Please design the clamp that presses a line conductor onto a fuse cutout's flat terminal. Each cutout has two, so we need 40,000 a year.

It must hold any one stranded conductor of 16 to 70 mm², which is about 5 to 10.5 mm thick, or two at once. The conductors run along the terminal, beside an M10 bolt that stands square to it. From the bolt's axis, the terminal is 36 mm wide across the conductors and has a 5 mm hole 14 mm away along them. It is 4 mm thick at one end of the cutout and 5 at the other.

The bolt is tightened to 27 N m, roughly 27 / (0.2 × 0.010) = 13.5 kN, with a 20 mm washer under the nut. It leaves 22 mm for the clamp's height and lift together. The clamp mustn't turn with the nut. It sits bare in rain and ice, and the conductor may pull 100 N.

One clamp for 16 to 70 mm² needs two grooves: 7.6 mm wide and 3.7 deep for up to 35 mm², and 10.6 wide and 6.5 deep for 50 to 70. Both are shallower than their conductors, so these are squeezed.

With a single conductor the clamp tips, and its far side bears on the terminal's edge. A 10.5 mm conductor lifts it by 4 mm over 30, or 7.6°, and a 7.5 mm one tips it as far, by 3.8 mm over 28.5. The bolt hole is therefore a slot, 15 mm long in that direction; at the 17 mm high crown the bolt wanders 2.3 mm of the 2.5 available. The top is domed to a 20 mm radius, so that the nut still bears near the bolt's axis.

A rib 16 mm wide and 15 high keeps 8.5 mm of metal over the larger groove, where the dome alone would leave 6.5. A toe 4 mm thick and 5 long stops the clamp from turning.

The smaller groove's depth and place come from two conductors at once. Beside a 10.5 mm one the clamp tips and leaves 3.7 + 7.5 × 4 / 30 = 4.7 mm in the smaller groove, so that a 5 mm one is still squeezed. A groove 4.2 mm deep and 9.5 from the bolt's axis, instead of 10.5, would leave 5.3, where it lies loose.

Two conductors from the same range don't fit this pair of grooves: a second 5 mm one is loose in the 6.5 mm deep groove, and a second 10.5 mm one doesn't enter the 7.6 mm wide one. They take a version with two equal grooves, both 7.6 wide and 3.7 deep at 10.5 mm from the bolt's axis, or both 10.6 wide and 6.5 deep at 12. In the first of these, a 5 mm conductor beside a 7.5 mm one has 3.7 + 7.5 × 3.8 / 28.5 = 4.7 mm too. The program holds all three versions and builds the one with unlike grooves.

Conductors of 35 and 70 mm² together lift the clamp by 3.9 mm, and two of 70 mm² by 4. A toe 4 mm long would then hardly reach its hole, hence the 5 mm. Height and lift come to 17 + 4 = 21 mm of the 22 available.

It is investment-cast in brass, which doesn't rust and gets dome, grooves, slot and toe in one step.

CAD program (FreeCAD, mm):

```python
"""Line clamp."""

from math import sin, tan
import FreeCAD as App
import Part
from FreeCAD import Vector

BOLT_HOLE = 11
CLAMP_L, CLAMP_W, CLAMP_H, CLAMP_RIB, CLAMP_RIB_H = 34, 41, 17, 16, 15
CLAMP_R, CLAMP_END_R, CLAMP_CROWN = 20, 13, 22
GROOVE_PAIRS = {  # place, width and depth of each groove
    "unlike": [(-10.5, 7.6, 3.7), (12, 10.6, 6.5)],  # for 16 to 35 and for 50 to 70 mm2
    "small": [(-10.5, 7.6, 3.7), (10.5, 7.6, 3.7)],  # for two of 16 to 35 mm2
    "large": [(-12, 10.6, 6.5), (12, 10.6, 6.5)],  # for two of 50 to 70 mm2
}
GROOVES = GROOVE_PAIRS["unlike"]  # the version to build
CLAMP_SLOT = 15
TOE_D = 4
TOE_LENGTH = 5  # two 70 mm2 conductors lift the clamp by 4
TOE_AT = 14


def outline(*corners):
    """A face through corners (x, y), or (x, y, radius) where they are rounded."""
    points = [Vector(c[0], c[1], 0) for c in corners]
    bends = []  # start, middle and end of the arc at each corner
    for i, corner in enumerate(corners):
        p = points[i]
        if len(corner) == 2:
            bends.append((p, p, p))
            continue
        radius = corner[2]
        back = (points[i - 1] - p).normalize()
        ahead = (points[(i + 1) % len(points)] - p).normalize()
        angle = back.getAngle(ahead) / 2
        reach = radius / tan(angle)
        middle = p + (back + ahead).normalize() * (radius / sin(angle) - radius)
        bends.append((p + back * reach, middle, p + ahead * reach))
    edges = []
    for i, (start, middle, end) in enumerate(bends):
        edges.append(Part.LineSegment(bends[i - 1][2], start).toShape())
        if len(corners[i]) == 3:
            edges.append(Part.Arc(start, middle, end).toShape())
    return Part.Face(Part.Wire(edges))


def clamp_body():
    # rib from groove to groove
    rib = Part.makeBox(CLAMP_RIB, CLAMP_W, 2 * CLAMP_RIB_H, Vector(-CLAMP_RIB / 2, -CLAMP_W / 2, -CLAMP_RIB_H))
    rib = rib.makeFillet(6, [e for e in rib.Edges if abs(e.Length - CLAMP_RIB) < 1e-6])
    rib = rib.makeFillet(2, [e for e in rib.Edges if abs(abs(e.CenterOfMass.x) - CLAMP_RIB / 2) < 1e-6])
    # dome; on its crown the nut bears near the bolt's axis when the clamp tips
    half = [(CLAMP_L / 2, 0), (CLAMP_L / 2, CLAMP_END_R, 12), (CLAMP_CROWN / 2, CLAMP_R, 8)]
    profile = outline(*half, *[(-x, *rest) for x, *rest in reversed(half)])
    axis_at = Vector(0, 0, CLAMP_H - CLAMP_R)
    dome = profile.translated(axis_at).revolve(axis_at, Vector(1, 0, 0), 180)
    above = Part.makeBox(2 * CLAMP_L, 2 * CLAMP_W, 2 * CLAMP_H, Vector(-CLAMP_L, -CLAMP_W, 0))
    return rib.fuse(dome).common(above).removeSplitter()


clamp = clamp_body()

for y, width, depth in GROOVES:
    r = width / 2
    left, right = Vector(-CLAMP_L, y - r, depth - r), Vector(-CLAMP_L, y + r, depth - r)
    arch = Part.Arc(left, Vector(-CLAMP_L, y, depth), right).toShape()
    sides = Part.makePolygon([right, Vector(-CLAMP_L, y + r, -width), Vector(-CLAMP_L, y - r, -width), left])
    groove = Part.Face(Part.Wire([arch] + sides.Edges))
    clamp = clamp.cut(groove.extrude(Vector(2 * CLAMP_L, 0, 0)))

r = BOLT_HOLE / 2
s = CLAMP_SLOT / 2 - r
slot = Part.Face(Part.Wire([
    Part.Arc(Vector(r, s, 0), Vector(0, s + r, 0), Vector(-r, s, 0)).toShape(),
    Part.LineSegment(Vector(-r, s, 0), Vector(-r, -s, 0)).toShape(),
    Part.Arc(Vector(-r, -s, 0), Vector(0, -s - r, 0), Vector(r, -s, 0)).toShape(),
    Part.LineSegment(Vector(r, -s, 0), Vector(r, s, 0)).toShape(),
]))
clamp = clamp.cut(slot.extrude(Vector(0, 0, 2 * CLAMP_H)))

# toe that keeps it from turning on the pad
toe = Part.makeCylinder(TOE_D / 2, TOE_LENGTH, Vector(TOE_AT, 0, -TOE_LENGTH))

result = clamp.fuse(toe).removeSplitter()
Part.show(result)
```
